Inside the side cover of a spray head, a terminal strip and the cover's own fixing need something to screw into. The plate behind them is 3 mm steel, and its back is exposed to spray, so no screw may go through it.

Measured from the middle of the strip:

- The strip is 82 mm long and 22 mm high, on a 5 mm base. Two M4 x 10 screws hold it, 36 mm to each side.
- A spacer for the cover screws in 35 mm below, with an M5 stud 8 mm long.
- The strip is 17 mm deep in all. The cover's inner face is 40 mm out from the plate.
- Loads are light: cable tugs, and the pull of one cover screw on a foam seal.
- Painted with the head. 20 a year.

All three screws go into one thick pad, welded to the plate, which stays whole behind it.

The M5 stud sets the thickness. It is 8 mm long, so a 10 mm pad leaves 2 mm behind its tip. The M4 screws go in 5 mm after the strip's base. Pad and strip together take 27 of the 40 mm under the cover.

The outline follows the three holes. A bar 84 mm long and 16 mm high lies behind the strip. From it the pad tapers to 18 mm wide at its lower end, 9 mm below the lower hole's centre. One piece keeps the three threads in their right places, where separate bosses would each need setting before welding.

It is laser-cut from S235, to match the plate, then drilled and tapped in a jig. The corners are rounded by 3 mm for weld and paint.

CAD program (OpenSCAD, mm):

```openscad
// Terminal pad. Takes the screws of strip and cover, so that none pierces the side plate where its back is wet.

$fn = 96;
eps = 0.01;

M4 = 4;
M5 = 5;

SIDE_SPACER_Z = [-70, 133];
STRIP_Z = -35;
STRIP_SCREW_Y = 36;
STRIP_PAD_T = 10;

half = STRIP_SCREW_Y + 6;
low = SIDE_SPACER_Z[0] - STRIP_Z - 9;

// A tapped hole through the pad; threads stand at their major diameter.
module tapped(at, d) {
    translate([at[0], at[1], -eps])
        cylinder(d = d, h = STRIP_PAD_T + 2 * eps);
}

module plate() {
    offset(r = 3) offset(delta = -3)
        polygon([[-half, 8], [-half, -8], [-9, low], [9, low], [half, -8], [half, 8]]);
}

difference() {
    linear_extrude(STRIP_PAD_T) plate();
    tapped([0, SIDE_SPACER_Z[0] - STRIP_Z], M5);
    for (s = [-1, 1])
        tapped([s * STRIP_SCREW_Y, 0], M4);
}
```
